A 2 kg drone battery, 136 mm wide, 112 mm long and 64 mm high, needs a platform above the avionics, from which it lifts straight off once two 20 mm hook-and-loop belts are undone. Four M4 threaded posts carry the platform, 78 mm either side of the battery's centre, one pair 36 mm ahead of it and the other 38 mm behind. Electronics boxes begin 56 mm behind the centre; the belts lie 18 mm ahead and 22 mm behind. Landings reach 9 g, and 150 aircraft are built a year.

At 9 g the battery weighs 177 N. A flat plate of 2 mm 6061-T6, 170 x 102 mm, carries it across the 156 mm between the posts. Laser cutting makes the outline, holes and slots in one go, with no bends.

A 100 x 64 mm window in the middle takes out 35 g of the plate's 94 g. The load then runs through the strips ahead of and behind it. The narrower is 18 mm wide: half the load, spread over the battery's 136 mm, gives 88 x (2 x 156 - 136) / 8 = 1,940 N mm and about 160 MPa, some 60% of what the alloy bears.

Four slots, 22 mm long and 3 mm wide, let the belts pass down right beside the battery, so they pull it onto the plate and also hold it sideways. The rear edge stops 4 mm short of the electronics boxes. The corners have a 10 mm radius.

CAD program (OpenSCAD, mm):

```openscad
// Deck. With its belts undone and its plug pulled, the battery lifts straight off. The battery's centre lies at x = 0, y = -178, and -y points ahead.

$fn = 96;

CLEAR_4 = 4.5;
BATTERY = [136, 112, 64];
BELT_Y = [-156, -196];
DECK_T = 2;
DECK_POSTS = [for (x = [-78, 78], y = [-140, -214]) [x, y]];

function both(size) = [-size / 2, size / 2];

module oblong(xs, ys, r) {
    offset(r = r) offset(delta = -r)
        translate([min(xs), min(ys)])
            square([abs(xs[1] - xs[0]), abs(ys[1] - ys[0])]);
}

module slots() {
    for (s = [1, -1], y = BELT_Y)
        oblong([s * (BATTERY[0] / 2 - 0.5), s * (BATTERY[0] / 2 + 2.5)], [y - 11, y + 11], 1);
}

linear_extrude(height = DECK_T)
    difference() {
        oblong(both(170), [-228, -126], 10);
        for (p = DECK_POSTS)
            translate(p) circle(d = CLEAR_4);
        oblong(both(100), [-210, -146], 12);
        slots();
    }
```
